A tower stands on an optical table whose M6 holes lie 25 mm apart, and its centre rarely falls on one. This part lets a single bolt hold the tower by a hole up to 16 mm from its centre, in any direction. 400 are needed a year.

Heights are from the table face, radii from the tower's centre.

- It sits in the tower's aluminium foot, which has a 44 mm bore up to 6 mm and a 52 mm bore from there to its top at 12 mm. A gap 20 mm wide, cut through its full height, runs from the centre out through one side and breaks the ledge there, so that the foot can slide under a bolt that is already started.
- Column spacers lie on that top and reach in to a radius of 22.9 mm. The part must turn beneath them.
- The bolt is M6 x 16 with a washer 12 mm across and 1.6 mm thick. It may stand at any radius from 0 to 16 mm and must enter the table by at least 8 mm.
- Clamping force is up to 8 kN, all of which has to press the foot down.
- It is turned by hand at each set-up, and saline may reach it.

The bolt has to reach any angle and any radius up to 16 mm, so I make a disc with one slot from its centre out through the rim. Turning gives the angle and the slot gives the radius.

The disc has two diameters, each 0.4 mm smaller than its bore: a 43.6 mm spigot and a 51.6 mm rim. The rim lands on the foot's ledge at 6 mm. The spigot ends 0.5 mm above the table, so the bolt's pull goes into the foot. The top ends at 11.5 mm, which leaves 0.5 mm under the spacers.

The slot is 6.6 mm wide, with a 12.6 mm seat for the washer at a height of 5.5 mm. The bolt then enters the table by 16 - 1.6 - 5.5 = 8.9 mm, and 5 mm of metal lies under the washer.

It is milled from 6061-T6. Aluminium turning on an aluminium ledge under load can gall, so the disc is hard anodised.

The model, in CadQuery:

```python
"""Pivot plate."""

import cadquery as cq

M6 = 6
CLEAR = {M6: 6.6}
TOWER_T = 12
PIVOT_BORE, PIVOT_NECK, PIVOT_LEDGE, PIVOT_PLAY = 52, 44, 6, 0.4
PIVOT_SEAT = 5.5
PIVOT_SEAT_W = 12.6
GAP = 0.5

plate = (
    cq.Workplane("XY")
    .workplane(offset=GAP)
    .circle((PIVOT_NECK - PIVOT_PLAY) / 2)
    .extrude(PIVOT_LEDGE - GAP)
)
plate = plate.union(
    cq.Workplane("XY")
    .workplane(offset=PIVOT_LEDGE)
    .circle((PIVOT_BORE - PIVOT_PLAY) / 2)
    .extrude(TOWER_T - GAP - PIVOT_LEDGE)
)
for z, width in ((0, CLEAR[M6]), (PIVOT_SEAT, PIVOT_SEAT_W)):
    plate = plate.cut(
        cq.Workplane("XY", origin=(0, PIVOT_BORE / 2, z))
        .slot2D(PIVOT_BORE + width, width, 90)
        .extrude(TOWER_T)
    )

result = plate
```
